Please design the front end of a 1.5 kW servo motor: it holds the front bearing and bolts to the machine. Datum is the mounting face, z toward the shaft tip, y up.

- Machine: 130 mm square, four 9 mm holes on a 145 circle at 45°, M8 screws from behind; pilot 110 h7, 3 high.
- Oil seal 45 × 7, flush with the pilot's end.
- Bearing 62 × 16, front at z = −6, rear 0.15 proud under a clamp plate (four M3 at radius 34.8, 45°). A circlip ahead of it sweeps radius 19.3.
- Motor body at z = −18: bore 118.5, 1.5 mm O-ring in its mouth, M5 threads at (34, 58) repeated every 90°, 5 mm dowel at (35.5, −56), 4 proud.
- Coil ends: radius 41 to 56, up to z = −14; pegs at radius 53.5 every 30° from 0°, up to −10.

Loads: 1,700 N radial, 490 N axial, 42 N m. Wet surroundings. 20,000 a year.

The shape is all bosses, seats and pockets, and 20,000 a year pays for a die, so this is an A380 die casting. It is turned on both sides for pilot, seal bore, bearing seat and spigot, then drilled, tapped and painted with the fits masked.

A 4.5 mm web joins the bearing hub to the rim, with twelve ribs on each face. The rear ribs stand between the coil pegs, so they can reach z = −10.5 without touching them. The hub stops at z = −21.85, which leaves the bearing 0.15 proud for its clamp plate.

The M5 screws go in from the front. Their heads sit in notches 8.5 deep, so a head with washers, 7.3 high, stays below the mounting face. Behind the 12 mm flange the neck is cut back at the corners to 42 from each centre line for the M8 heads. Pockets 9 deep in the front corners keep the walls even. The spigot is 4 long, with a plain root where the O-ring lies.

The model, in build123d:

```python
"""Front flange."""

from functools import cache
from math import cos, radians, sin, tan
from build123d import *

STOCK = 0.5                     # on the machined faces of the die castings
DRAFT = 1
CORE_DRAFT = 2
EDGE_BREAK = 0.3                # round the mounting face and its bolt holes
LEAD_IN, RELIEF = 0.5, 0.5      # chamfer of the pilot and the bores; room beside the bearing's inner ring
SLIP = 0.03
SPIGOT_L = 4
DRILL_POINT = 140
PITCH = {2.5: 0.45, 3: 0.5, 4: 0.7, 5: 0.8}
TAP_DRILL = {2.5: 2.05, 3: 2.5, 4: 3.3, 5: 4.2}
CLEARANCE = {2.5: 2.9, 3: 3.4, 4: 4.5, 5: 5.5}
FLANGE, FLANGE_T, CORNER_D = 130, 12, 165
PILOT_D, PILOT_H = 110, 3
MOUNT_CIRCLE, MOUNT_HOLE = 145, 9
FRAME_FRONT = -18
BODY_HALF, CROWN_R = 64.7, 350  # flats; the sides fall away from theirs on an arc
RECESS_AT, RECESS_R, EDGE_R = 42, 12, 0.8
TIE_FAR, TIE_NEAR = 58, 34      # frame screws, set like a pinwheel
DOWEL = (35.5, -56)
DOWEL_L = 12
DOWEL_IN = 8
DOWEL_HOLE = 5.2
NOTCH_W, NOTCH_DEPTH, NECK_BLEND = 13, 8.5, 1
SLOTS = 12
STATOR_D = 120
FRONT_REGISTER = STATOR_D - 1.5    # the motor body's bore
FRONT_ROOM_R = 57
FRONT_BEARING = (30, 62, 16)
FRONT_BEARING_AT = -6
FRONT_BEARING_REAR = FRONT_BEARING_AT - FRONT_BEARING[2]
SEAL_D = 45
SEAL_W = 7
SEAL_LIP_D = 42
RETAINER_BORE = 55
RETAINER_SCREW_R = 34.8
HUB_FACE = FRONT_BEARING_REAR + 0.15    # the bearing stands proud, so that the retainer clamps it at any width
WEB_FRONT, WEB_REAR, RIB_T, RIB_H = -2, -6.5, 3, 4
POCKET_WALL, FACE_POCKET, FACE_POCKET_L, CORNER_POCKET_D, CORNER_POCKET_AT = 3, 9, 56, 4, (46.5, 59.8)
LOBE_POCKET_D = 6
BOX_SIDE = 13
PEDESTAL_W = 58


def polar(r, angle):
    return r * cos(radians(angle)), r * sin(radians(angle))


def rotated(x, y, angle):
    return x * cos(radians(angle)) - y * sin(radians(angle)), x * sin(radians(angle)) + y * cos(radians(angle))


def square(pitch):
    return [(a * pitch / 2, b * pitch / 2) for a, b in ((1, 1), (-1, 1), (-1, -1), (1, -1))]


def lean(height, angle=CORE_DRAFT):
    return abs(height) * tan(radians(angle))


QUARTERS = (0, 90, 180, 270)
HALF_SLOT = 180 / SLOTS
TIES = [rotated(TIE_NEAR, TIE_FAR, a) for a in QUARTERS]
LOBE_POCKETS = [rotated(*DOWEL, a) for a in QUARTERS[1:]]
MOUNTS = [polar(MOUNT_CIRCLE / 2, 45 + a) for a in QUARTERS]
RETAINER_SCREWS = [polar(RETAINER_SCREW_R, 45 + a) for a in QUARTERS]
RETAINER_THREAD = 8


def outline(points, plane=Plane.XY):
    """A polygon; a third number rounds that corner."""
    with BuildSketch() as sketch:
        Polygon(*[p[:2] for p in points], align=None)
        for p in points:
            if len(p) > 2:
                fillet(sketch.vertices().sort_by_distance(p[:2])[0], p[2])
    return plane * sketch.sketch


def section(points):
    return outline(points, Plane.XZ)


def to_axis(contour):
    """All that lies inside a turned contour."""
    return section([(0, contour[0][1]), *contour, (0, contour[-1][1])])


def to_outside(contour, radius=CORNER_D):
    """All that lies outside a turned contour."""
    return section([(radius, contour[0][1]), *contour, (radius, contour[-1][1])])


def spigot(bore, face, way):
    """Contour of the spigot for that bore, from its end to the joint face; the pair is fine-turned to IT7."""
    r, end = (bore - SLIP) / 2, face + way * SPIGOT_L
    return [(r - 0.3, end), (r, end - way * 0.3), (r, face)]


def drill_depth(d, thread):
    return thread + 2 * PITCH[d]


def blind_hole(d, depth):
    """A drilled hole from z = 0 down, with the drill's point."""
    with BuildPart() as hole:
        revolve(section([(0, 0), (d / 2, 0), (d / 2, -depth), (0, -depth - d / 2 / tan(radians(DRILL_POINT / 2)))]), Axis.Z)
    return hole.part


def tapped_hole(d, thread):
    with BuildPart() as hole:
        add(blind_hole(TAP_DRILL[d], drill_depth(d, thread)))
        Cylinder(d / 2, thread, align=HANGING)
    return hole.part


def tapered(d, height, angle=CORE_DRAFT):
    """A boss or core pin of that size at its root, z = 0; a negative height points down."""
    with BuildPart() as pin:
        revolve(to_axis([(d / 2, 0), (d / 2 - lean(height, angle), height)]), Axis.Z)
    return pin.part


def rib(inner, outer, height):
    """A drafted radial rib along x that stands on z = 0."""
    top = RIB_T / 2 - lean(height)
    with BuildPart() as blade:
        extrude(outline([(-RIB_T / 2, 0), (RIB_T / 2, 0), (top, height), (-top, height)], Plane.YZ.offset(inner)), outer - inner, dir=(1, 0, 0))
    return blade.part


def drafted(sketch, height, angle=DRAFT):
    """A flat sketch drawn along z, narrowing as it goes."""
    way = Vector(0, 0, 1 if height > 0 else -1)
    with BuildPart() as prism:
        extrude(sketch, abs(height), dir=way)
        sides = [f for f in prism.faces() if abs(f.normal_at().Z) < 0.5]
        draft(sides, Plane(sketch.faces()[0].center(), z_dir=way), angle)
    return prism.part


def rim(part, z):
    """The outer edge of the flat face at that z."""
    return part.faces().filter_by(Plane.XY).filter_by_position(Axis.Z, z - 0.01, z + 0.01).sort_by(SortBy.AREA)[-1].outer_wire()


def clipped_square(side, corner_d, z):
    with BuildSketch(Plane.XY.offset(z)) as sketch:
        Rectangle(side, side)
        Circle(corner_d / 2, mode=Mode.INTERSECT)
        fillet(sketch.vertices(), 2)
    return sketch.sketch


def body_outline(z, half_height=BODY_HALF, pedestal=0):
    """The square with crowned sides and four recesses for the mounting bolts."""
    with BuildSketch(Plane.XY.offset(z)) as sketch:
        Rectangle(2 * BODY_HALF, 2 * half_height)
        for side in (1, -1):
            with Locations((side * (FLANGE / 2 - CROWN_R), 0)):
                Circle(CROWN_R, mode=Mode.INTERSECT)
        if pedestal:
            with Locations((BOX_SIDE, pedestal)):
                Rectangle(PEDESTAL_W, pedestal - RECESS_AT, align=(Align.CENTER, Align.MAX))
        with Locations(square(2 * RECESS_AT + FLANGE)):
            RectangleRounded(FLANGE, FLANGE, RECESS_R, mode=Mode.SUBTRACT)
        fillet([v for v in sketch.vertices() if abs(min(abs(v.X), abs(v.Y)) - RECESS_AT) < 0.01 and max(abs(v.X), abs(v.Y)) > TIE_FAR], EDGE_R)
    return sketch.sketch


def notch(centre, width, angle, z):
    """A slot that runs out from a screw's place."""
    with BuildSketch(Plane.XY.offset(z)) as sketch:
        with Locations(Location(centre, angle)):
            SlotCenterPoint((width, 0), (0, 0), width)
    return sketch.sketch


HANGING = (Align.CENTER, Align.CENTER, Align.MAX)
OVER = Rot(180, 0, 0)
FLANGE_FACE = [(PILOT_D / 2 - LEAD_IN, PILOT_H), ((PILOT_D - SLIP) / 2, PILOT_H - LEAD_IN), ((PILOT_D - SLIP) / 2, 0)]
FLANGE_SEAL_BORE = [(SEAL_D / 2 + LEAD_IN, PILOT_H), (SEAL_D / 2, PILOT_H - LEAD_IN), (SEAL_D / 2, PILOT_H - SEAL_W), (SEAL_LIP_D / 2, PILOT_H - SEAL_W)]
FLANGE_BORE = [(FRONT_BEARING[1] / 2 + LEAD_IN, HUB_FACE), (FRONT_BEARING[1] / 2, HUB_FACE + LEAD_IN), (FRONT_BEARING[1] / 2, FRONT_BEARING_AT),
               (RETAINER_BORE / 2, FRONT_BEARING_AT), (RETAINER_BORE / 2, FRONT_BEARING_AT + RELIEF), (SEAL_LIP_D / 2, FRONT_BEARING_AT + RELIEF), (SEAL_LIP_D / 2, PILOT_H - SEAL_W)]
FLANGE_SPIGOT = spigot(FRONT_REGISTER, FRAME_FRONT, -1)
FRONT_HUB_R, FLANGE_LIP = 35.5, PILOT_H - SEAL_W - 0.7


def face_pockets():
    """Lighten one corner from the mounting face, between pilot, rim, bolt and frame screw."""
    with BuildSketch() as sketch:
        with Locations((FLANGE / 2 - POCKET_WALL, FLANGE / 2 - POCKET_WALL)):
            Rectangle(FACE_POCKET_L, FACE_POCKET_L, align=Align.MAX)
        Circle(PILOT_D / 2 + POCKET_WALL + STOCK, mode=Mode.SUBTRACT)
        with Locations(MOUNTS[0]):
            Circle(MOUNT_HOLE / 2 + POCKET_WALL, mode=Mode.SUBTRACT)
        with Locations((TIE_NEAR, MOUNTS[0][1])):
            Rectangle(FLANGE, FLANGE, align=Align.MIN, mode=Mode.SUBTRACT)
        add(notch(TIES[0], NOTCH_W + 2 * POCKET_WALL, 90, 0), mode=Mode.SUBTRACT)
        fillet(sketch.vertices(), 1.2)
        with Locations(CORNER_POCKET_AT):
            Circle(CORNER_POCKET_D / 2)
    return sketch.faces()


def flange_cores():
    """The pins of the front and of the rear half: holes that are drilled afterwards, and pockets in the lobes."""
    front = [Pos(*p, STOCK) * tapered(MOUNT_HOLE - 2 * STOCK + 0.4, -FLANGE_T - STOCK) for p in MOUNTS]
    rear = [Pos(*p, FRAME_FRONT - STOCK) * tapered(CLEARANCE[5] - STOCK, STOCK - FRAME_FRONT - NOTCH_DEPTH) for p in TIES]
    return front, rear + [Pos(*p, FRAME_FRONT - STOCK) * tapered(LOBE_POCKET_D, STOCK - FRAME_FRONT - FACE_POCKET - POCKET_WALL, 3) for p in LOBE_POCKETS]


def neck_blend():
    """The fillet between the neck and the back of one corner."""
    reach = FLANGE / 2 - 3
    with BuildLine(Plane.XY.offset(-FLANGE_T)) as root:
        FilletPolyline((reach, RECESS_AT), (RECESS_AT, RECESS_AT), (RECESS_AT, reach), radius=RECESS_R)
    with BuildSketch(Plane((reach, RECESS_AT, -FLANGE_T), x_dir=(0, 1, 0), z_dir=(-1, 0, 0))) as corner:
        Rectangle(2 * NECK_BLEND, 2 * NECK_BLEND)
        with Locations((NECK_BLEND - 0.02, NECK_BLEND - 0.02)):
            Circle(NECK_BLEND, mode=Mode.SUBTRACT)
    with BuildPart() as blend:
        sweep(corner.sketch.faces().sort_by(SortBy.AREA)[-1], root.line)
    return blend.part


@cache
def flange_casting():
    end, hub = FRAME_FRONT - SPIGOT_L, HUB_FACE - STOCK
    seat, seal = FRONT_BEARING[1] / 2 - STOCK, SEAL_D / 2 - STOCK
    with BuildPart() as casting:
        add(drafted(clipped_square(FLANGE, CORNER_D, -FLANGE_T), FLANGE_T + STOCK))
        add(drafted(body_outline(-FLANGE_T, FLANGE / 2), FRAME_FRONT - STOCK + FLANGE_T))
        with PolarLocations(0, 4):
            add(neck_blend())
        add(tapered(PILOT_D + 2 * STOCK + 0.2, PILOT_H))
        with Locations((0, 0, FRAME_FRONT)):
            add(tapered(FRONT_REGISTER + 2 * STOCK + 0.3, hub - FRAME_FRONT))
        # Recess in the pilot, and the room for the coil ends round the bearing hub
        revolve(section([(26.5, PILOT_H), (27.5, WEB_FRONT, 1.5), (50, WEB_FRONT, 1.5), (51, PILOT_H)]), Axis.Z, mode=Mode.SUBTRACT)
        revolve(section([(FRONT_HUB_R, hub), (FRONT_HUB_R + lean(hub - WEB_REAR), WEB_REAR, 1.5), (FRONT_ROOM_R - lean(hub - WEB_REAR), WEB_REAR, 1.5), (FRONT_ROOM_R, hub)]), Axis.Z, mode=Mode.SUBTRACT)
        with Locations((0, 0, WEB_REAR + 1)):
            with Locations(RETAINER_SCREWS):
                add(tapered(9, hub - WEB_REAR - 1))
            with PolarLocations(0, SLOTS, HALF_SLOT):
                add(rib(FRONT_HUB_R - 1, FRONT_ROOM_R + 1, -RIB_H - 1))
        with Locations((0, 0, WEB_FRONT - 1)), PolarLocations(0, SLOTS):
            add(rib(25, 52, RIB_H))
        # Cored bores, pockets and holes, and the notches for the frame screws
        revolve(to_axis([(seat, hub), (seat - lean(FRONT_BEARING[2], DRAFT), FRONT_BEARING_AT - STOCK), (SEAL_LIP_D / 2 - STOCK + 0.1, FRONT_BEARING_AT - STOCK),
                         (SEAL_LIP_D / 2 - STOCK, FLANGE_LIP), (SEAL_LIP_D / 2 - STOCK + 0.05, PILOT_H - SEAL_W + STOCK), (seal - 0.2, PILOT_H - SEAL_W + STOCK), (seal, PILOT_H)]), Axis.Z, mode=Mode.SUBTRACT)
        with Locations((0, 0, STOCK)), PolarLocations(0, 4):
            add([drafted(pocket, -FACE_POCKET - STOCK, 3) for pocket in face_pockets()], mode=Mode.SUBTRACT)
        for centre, angle in zip(TIES, QUARTERS):
            add(drafted(notch(centre, NOTCH_W, angle + 90, -NOTCH_DEPTH), NOTCH_DEPTH + 1, -CORE_DRAFT), mode=Mode.SUBTRACT)
        for pins in flange_cores():
            add(pins, mode=Mode.SUBTRACT)
    return casting.part


end = FRAME_FRONT - SPIGOT_L
with BuildPart() as flange:
    add(flange_casting())
    split(bisect_by=Plane.XY.offset(end), keep=Keep.TOP)
    revolve(to_outside(FLANGE_FACE), Axis.Z, mode=Mode.SUBTRACT)
    revolve(to_outside(FLANGE_SPIGOT), Axis.Z, mode=Mode.SUBTRACT)
    revolve(to_axis([(FRONT_ROOM_R - 5, end), (FRONT_ROOM_R - 5, HUB_FACE), *FLANGE_BORE]), Axis.Z, mode=Mode.SUBTRACT)
    revolve(to_axis(FLANGE_SEAL_BORE[:-1]), Axis.Z, mode=Mode.SUBTRACT)
    with Locations(Location(), Pos(0, 0, -FLANGE_T) * OVER), Locations(MOUNTS):
        CounterSinkHole(MOUNT_HOLE / 2, MOUNT_HOLE / 2 + EDGE_BREAK, FLANGE_T, counter_sink_angle=90)
    with Locations(TIES):
        Hole(CLEARANCE[5] / 2)
    with Locations([Pos(*p, HUB_FACE) * OVER for p in RETAINER_SCREWS]):
        add(tapped_hole(3, RETAINER_THREAD), mode=Mode.SUBTRACT)
    with Locations(Pos(*DOWEL, FRAME_FRONT) * OVER):
        add(blind_hole(DOWEL_HOLE, DOWEL_L - DOWEL_IN + 0.5), mode=Mode.SUBTRACT)
    chamfer(rim(flange.part, 0).edges(), EDGE_BREAK)

result = flange.part
```
